In a three-stage lift mast, the middle stage runs in the outer one and guides the inner one. Design its upright, one for each side. Heights are from the floor with the mast closed.

- Outside, two roller stubs are welded on at 150 and 580 mm. Each has a locating spigot of 24.9 mm, 16 mm long, and a 60 mm foot.
- Inside, two rollers of the inner stage, 107.3 mm in diameter and 31 mm wide, travel with 0.7 mm of play. Their centres start at 150 and 580 mm and rise by 2,100 mm.
- Bronze screws in the inner stage's stubs slide on the upright's inner face and take the side load.
- At the outer stage's head, at 2,600 mm, two 16 mm bronze pads guide the upright sideways. They slide on its back, 62 mm to either side of its middle line.
- Neighbouring stages are set 55 mm apart sideways, and need 5 mm between them.
- A head plate is welded on top at 2,810 mm. Keep 70 mm off the floor.
- Each roller presses fore or aft with up to 13 kN.
- 400 a year, in dry halls.

The rollers push fore and aft and need a track on both sides, so the upright is a channel, open inward. Rolled S355 mast channel gives both tracks without machining. I saw it to 2,730 mm, from 80 mm off the floor to the head plate.

The track is 107.3 + 0.7 = 108 mm wide. With 16 mm flanges the section is 140 mm deep, and its 50 mm width leaves the 5 mm between stages.

Rollers 430 mm apart at 13 kN make 5.6 kN·m. Over 112,300 mm³ that is 50 MPa. The flange is worked harder: 13 kN acts 18.5 mm from the web, and spread over some 60 mm of length it gives 94 MPa.

Two 25 mm holes through the web, at 150 and 580 mm, locate the stubs for welding. They lie on the section's middle line, where bending is least. The bronze screws slide along the same line, so the spigots must fill the holes flush with the inner face and not stand proud. The tracks stay free of paint, which rollers would peel off. So do the strips on the web's inner face and on the back where bronze slides.

The model, in build123d:

```python
"""Middle rail."""

import math
from build123d import *

FAR = (0, 1, 0)
ADD = Mode.ADD
CUT = Mode.SUBTRACT
RAIL_D = 140
RAIL_W = 50
MAST_Z = 80
RAIL_WALL = 16
MIDDLE_TOP = 2810
ROLLER_Z = (150, 580)
STUB_SPIGOT = 25


def toward(at, way, x=None):
    """A place whose z points the given way."""
    return Location(Plane(at, x_dir=x, z_dir=way))


def span(u0, u1, v0, v1, r=0, mode=ADD):
    """A rectangle by its limits."""
    outline((u0, v0, r), (u1, v0, r), (u1, v1, r), (u0, v1, r), mode=mode)


def outline(*corners, mode=ADD):
    """A closed outline through corners (u, v) or (u, v, radius)."""
    points, runs = [Vector(c[0], c[1]) for c in corners], []
    for k, corner in enumerate(corners):
        p, r = points[k], corner[2] if len(corner) > 2 else 0
        a, b = (points[k - 1] - p).normalized(), (points[(k + 1) % len(points)] - p).normalized()
        half = math.radians(a.get_angle(b)) / 2
        runs.append((p + a * (r / math.tan(half)), p + (a + b).normalized() * (r / math.sin(half) - r), p + b * (r / math.tan(half))) if r else (p,))
    edges = []
    for run, after in zip(runs, runs[1:] + runs[:1]):
        edges += [Edge.make_three_point_arc(*run)] if len(run) > 1 else []
        edges += [Edge.make_line(run[-1], after[0])] if (run[-1] - after[0]).length > 1e-6 else []
    add(Face(Wire(edges)), mode=mode)


def rods(d, starts, way, length, mode=ADD):
    add([Solid.make_cylinder(d / 2, length, Plane(start, z_dir=way)) for start in starts], mode=mode)


def pierce(d, places, depth):
    """Holes along -z of each place."""
    for place in places:
        plane = Plane(place)
        rods(d, [plane.origin + plane.z_dir], -plane.z_dir, depth + 2, CUT)


def channel(h, w, wall):
    """A rolled channel: its back on the u axis, open toward -v."""
    span(-h / 2, h / 2, -w, 0)
    span(wall - h / 2, h / 2 - wall, -w, -wall, mode=CUT)


MIDDLE_STUB_HOLES = [toward((0, 0, z), FAR) for z in ROLLER_Z]
top = MIDDLE_TOP
holes = MIDDLE_STUB_HOLES

with BuildPart() as rail:
    with BuildSketch(Plane.XY.offset(MAST_Z)):
        channel(RAIL_D, RAIL_W, RAIL_WALL)
    extrude(amount=top - MAST_Z)
    pierce(STUB_SPIGOT, holes, RAIL_WALL)

result = rail.part
```
